A brushless drone motor needs a stator core 7 mm high, built up from sheets. There are four motors in each of 2,000 aircraft a year; tell me how many sheets that makes.

The core is glued on a boss of 13.97 mm. Round it turn fourteen magnets, whose faces form a 28.5 mm bore, and we want an air gap of 0.25 mm. It carries twelve coils, each of ten turns of 0.65 mm enamelled wire, wound by way of the slot mouths over 0.15 mm of insulation.

The motor runs at up to 21,500 rpm, so the field goes through about 2,500 full cycles a second. All the sheets must line up when they are stacked. The price is tight.

The bore of 14 mm and the rim of 28 mm follow from the boss and the air gap. At 2,500 Hz eddy losses matter, and they grow with the square of the thickness. Sheet of 0.2 mm would lose about a third as much, but needs 35 pieces a core. I take 0.35 mm silicon steel: twenty sheets, 160,000 a year, which pays for a progressive die.

Twelve teeth, 2.2 mm wide, carry the coils. Each slot holds twenty wires, 6.6 mm² of copper in about 14 mm², so a little under half is filled. The slot mouths are 1.8 mm wide, or 1.5 mm after coating, more than twice the wire.

Behind the slots runs 1.3 mm of yoke. A notch of 0.5 mm radius in the bore fits a keyed stacking mandrel. It lies behind a tooth, not behind a slot where the yoke is narrowest.

The model, in CadQuery:

```python
"""Stator lamination."""

import math
import cadquery as cq

BOSS_D = 14
STATOR_D = 28
SHEET_T = 0.35
TEETH = 12
YOKE_D, TOOTH_W, SHOE_T, SLOT_MOUTH = 16.8, 2.2, 0.9, 1.8
STACK_NOTCH = 1  # the key of the stacking mandrel lines the sheets up by it


def stator_slot():
    """The slot between two teeth, along +x; its mouth runs out past the rim."""
    half = math.pi / TEETH
    side = []
    for r in (YOKE_D / 2, STATOR_D / 2 - SHOE_T - 0.3):
        angle = half - math.asin(TOOTH_W / 2 / r)
        side.append((r * math.cos(angle), r * math.sin(angle)))
    shoe_x = STATOR_D / 2 - SHOE_T + 0.2
    side += [(shoe_x, SLOT_MOUTH / 2), (STATOR_D / 2 + 0.6, SLOT_MOUTH / 2)]
    corners = side + [(x, -y) for x, y in reversed(side)]

    pocket = cq.selectors.BoxSelector((0, -STATOR_D, -1), (shoe_x - 0.3, STATOR_D, 1))
    lips = cq.selectors.BoxSelector((shoe_x - 0.1, -SLOT_MOUTH, -1), (shoe_x + 0.1, SLOT_MOUTH, 1))
    return (
        cq.Workplane("XY")
        .polyline(corners)
        .close()
        .extrude(SHEET_T)
        .edges("|Z")
        .edges(pocket)
        .fillet(0.3)
        .edges("|Z")
        .edges(lips)
        .fillet(0.2)
    )


sheet = (
    cq.Workplane("XY")
    .circle(STATOR_D / 2)
    .circle(BOSS_D / 2)
    .extrude(SHEET_T)
)

slot = stator_slot()
for i in range(TEETH):
    sheet = sheet.cut(slot.rotate((0, 0, 0), (0, 0, 1), (i + 0.5) * 360 / TEETH))

notch = cq.Workplane("XY").center(-BOSS_D / 2, 0).circle(STACK_NOTCH / 2).extrude(SHEET_T)

result = sheet.cut(notch)
```
